Between the copper coils and the iron of a 200 V servo motor's stator, each slot needs insulation against pulses of about 325 V, at a winding temperature near 125 °C. Measured from the motor's axis along the slot's centre line, the slot is 5.2 mm wide at 57.3 mm, 15.8 mm at 58.4 mm and 23.0 mm at 72.0 mm, and its floor peaks at 75.1 mm on the centre line. The iron is 84 mm long, give or take 0.25 mm, with sharp stamped edges at both ends, where moulded end pieces 3.5 mm thick cover the teeth. A winding needle enters through the slot's mouth, which must stay open, and every bit of thickness costs room for copper. Twelve slots a motor make 120,000 a year.

One film that follows the whole slot has no joints for a wire to slip through, so I line floor, both walls and the undersides of both tooth shoes with a single piece. It ends at the shoes' tips and leaves the mouth open.

The material is class F polyester film with fleece on both faces, 0.25 mm thick in all, cut on a steel-rule die and creased hot over a form of the slot's shape. Class F is good for 155 °C, 30 °C above the winding; plain polyester film, good for about 130 °C, would leave only 5 °C. The fleece soaks up the varnish that bonds the liner to the iron. There are five creases, with an inside radius of 0.3 mm. The outside is drawn 0.02 mm clear of the iron so that the liner slides in from the end.

It is 89 mm long and stands 2.5 mm out of each end. That cuff keeps wire off the sharp edges, and still covers them when the stack comes out a quarter of a millimetre long. It also stays below the 3.5 mm top of the end pieces, so the coil's bend does not rest on the film's edge.

CAD program (CadQuery, mm):

```python
"""Slot liner."""

import math
import cadquery as cq

SHEET = 0.5
SHEETS = 168
STACK = SHEET * SHEETS
TEETH = 12
HALF_PITCH = 180 / TEETH
TOOTH_W = 15
SLOT_FLOOR, SHOE_ROOT, SHOE_TIP, SHOE_W = 72.5, 58.5, 56, 24.6
LINER, LINER_GAP, LINER_R, CUFF = 0.25, 0.02, 0.3, 2.5  # one film lines a whole slot, and stands out of both ends of the stack by its cuff


def slope(degrees):
    return math.tan(math.radians(degrees))


def polar(radius, degrees):
    return radius * math.cos(math.radians(degrees)), radius * math.sin(math.radians(degrees))


def turned_by(point, degrees):
    return polar(math.hypot(*point), math.degrees(math.atan2(point[1], point[0])) + degrees)


SHOE_LEAN = math.degrees(math.atan2(SHOE_ROOT - SHOE_TIP, (SHOE_W - TOOTH_W) / 2))


def slot_wall(gap):
    """A slot's wall, that far off the iron: the shoe's tip and root, the floor's corner and middle, and back on the other side."""
    lift = polar(gap, SHOE_LEAN)
    flank = [(SHOE_TIP + lift[0], SHOE_W / 2 + lift[1]), (SHOE_ROOT + gap * slope(45 - SHOE_LEAN / 2), TOOTH_W / 2 + gap), (SLOT_FLOOR - gap, TOOTH_W / 2 + gap)]
    flank = [turned_by(p, -HALF_PITCH) for p in flank]
    return [*flank, ((SLOT_FLOOR - gap) / math.cos(math.radians(HALF_PITCH)), 0), *[(x, -y) for x, y in flank[::-1]]]


LINER_L = STACK + 2 * CUFF

back, face = slot_wall(LINER_GAP), slot_wall(LINER_GAP + LINER)
liner = cq.Workplane("XY").polyline([*back, *face[::-1]]).close().extrude(LINER_L)
for wall, radius in ((face, LINER_R), (back, LINER_R + LINER)):
    corners = [
        liner.edges("|Z").edges(cq.selectors.NearestToPointSelector((x, y, LINER_L / 2))).val()
        for x, y in wall[1:-1]
    ]
    liner = liner.newObject(corners).fillet(radius)

result = liner
```
